A drone's arm folds at a metal hinge, with its power lead and spray hose running through the middle. This part lines the outer half of the hinge.

Distances run from the hinge face into the arm:
- The hinge half has a 34 mm throat, 6 mm deep. It then widens to a 40.1 mm seat.
- The arm tube, 40 mm outside and 36 mm inside, is pushed into that seat afterwards. Its end stops 7.5 mm from the face.
- When the arm closes, a plastic nose on the other half, 29.9 mm in diameter, enters by 2.5 mm. It swings in about a pivot 33 mm below the axis.
- A 12 mm lead, a 6 mm hose and a 2.5 mm wire pair pass through and bend here at each fold.
- 800 a year. It must stay in place without adhesive.

The lead and hose bend over this edge at every fold, so it must be smooth and softer than metal. Acetal slides well against cable sleeving and turns cleanly from bar.

To hold the ring without glue, I give it a 39.6 mm collar, 1.5 mm thick. The collar sits behind the throat, and the arm tube traps it there. The body is 33.9 mm across, an easy fit in the 34 mm throat, and stops 0.2 mm short of the hinge face so the metal faces meet first.

A 30.2 mm pocket takes the 29.9 mm nose. It reaches 2.8 mm from the face, so the nose never bottoms. A 0.8 mm chamfer at its mouth guides the nose as it swings in. The 24 mm bore passes the lead, hose and wires, and both its edges have a 1.2 mm radius. Lead and hose bend over the edge toward the hinge face, and they rub on the other, 7.5 mm from the face, where they spread into the 36 mm tube. A square edge would scrape them at every fold, and a chamfer would still leave two corners.

The model, in CadQuery:

```python
"""Arm guard. The hinge face is at z = 0 and the arm runs toward -z."""

import cadquery as cq

TUBE_D = 40
TUBE_STOP = 6
GUARD_D, GUARD_BORE, GUARD_COLLAR, GUARD_NOSE = 30, 24, 1.5, 2.5
LINER_D = 34

# Lines the outer half's throat and takes the plastic nose of the other half; the arm tube traps its collar
r, seat, bore, collar = LINER_D / 2 - 0.05, GUARD_D / 2 + 0.1, GUARD_BORE / 2, TUBE_D / 2 - 0.2
back, floor, mouth = -TUBE_STOP - GUARD_COLLAR, -GUARD_NOSE - 0.3, -0.2
ring = (
    cq.Workplane("XZ")
    .polyline([(bore, back), (collar, back), (collar, -TUBE_STOP), (r, -TUBE_STOP), (r, mouth), (seat + 0.8, mouth), (seat, mouth - 0.8), (seat, floor), (bore, floor)])
    .close()
    .revolve(360, (0, 0, 0), (0, 1, 0))
    .edges("%CIRCLE")
    .edges(cq.selectors.RadiusNthSelector(0))
    .fillet(1.2)  # both edges of the bore, where lead and hose rub
)

result = ring
```
